- Stiffens the angle-shaped yoke that carries a rolling antenna.
- Datum: inner corner of the yoke, where its upright and its shelf would meet. The upright rises 84 mm, the shelf runs 294 mm aft, and both are 100 mm wide. They are one bent 6 mm sheet of 5052-H32 with a 9 mm inside radius.
- Screw heads on upright and shelf take up the middle 27 mm to each side; keep clear of them.
- The antenna, 2.8 kg, has its middle 224 mm aft of the upright. At 18 g, factor included, it pulls with 494 N, which is 111 N m at the upright.
- The yoke rolls 90 degrees each way inside a dry radome.
- Two per yoke, 8 a year.

Alone, the 100 x 6 mm sheet would see 111,000 / 600 = 185 MPa at the bend, about its yield. A web on each side takes the moment instead.

Each web is a flat 4 mm plate that stands on the shelf as far as 254 mm aft and reaches 80 mm up the upright. Along the upright 68 mm of it bears, so the pair has 2 x 4 x 68² / 6 = 6,170 mm3 and sees 18 MPa. That is low enough for metal softened by welding.

The plate is 5052-H32 like the yoke, so the two weld together. It is laser cut, with no bend. A 12 mm chamfer clears the yoke's 9 mm inside radius, and an 8 mm upright end at the tip avoids a feather edge that would burn away.

The model, in CadQuery:

```python
"""Yoke gusset.

x runs aft, y up along the upright, and z through the plate. The yoke's inner corner, the brief's datum, lies at x = 6, y = -48.
"""

import cadquery as cq

YOKE_DROP = 54
YOKE_REACH = 300
YOKE_SHEET = 6
YOKE_TOP = 36

back, floor = YOKE_SHEET, YOKE_SHEET - YOKE_DROP

result = (
    cq.Workplane("XY")
    .polyline([
        (back, floor + 12),
        (back + 12, floor),
        (YOKE_REACH - 40, floor),
        (YOKE_REACH - 40, floor + 8),
        (back + 8, YOKE_TOP - 4),
        (back, YOKE_TOP - 4),
    ])
    .close()
    .extrude(4)
)
```
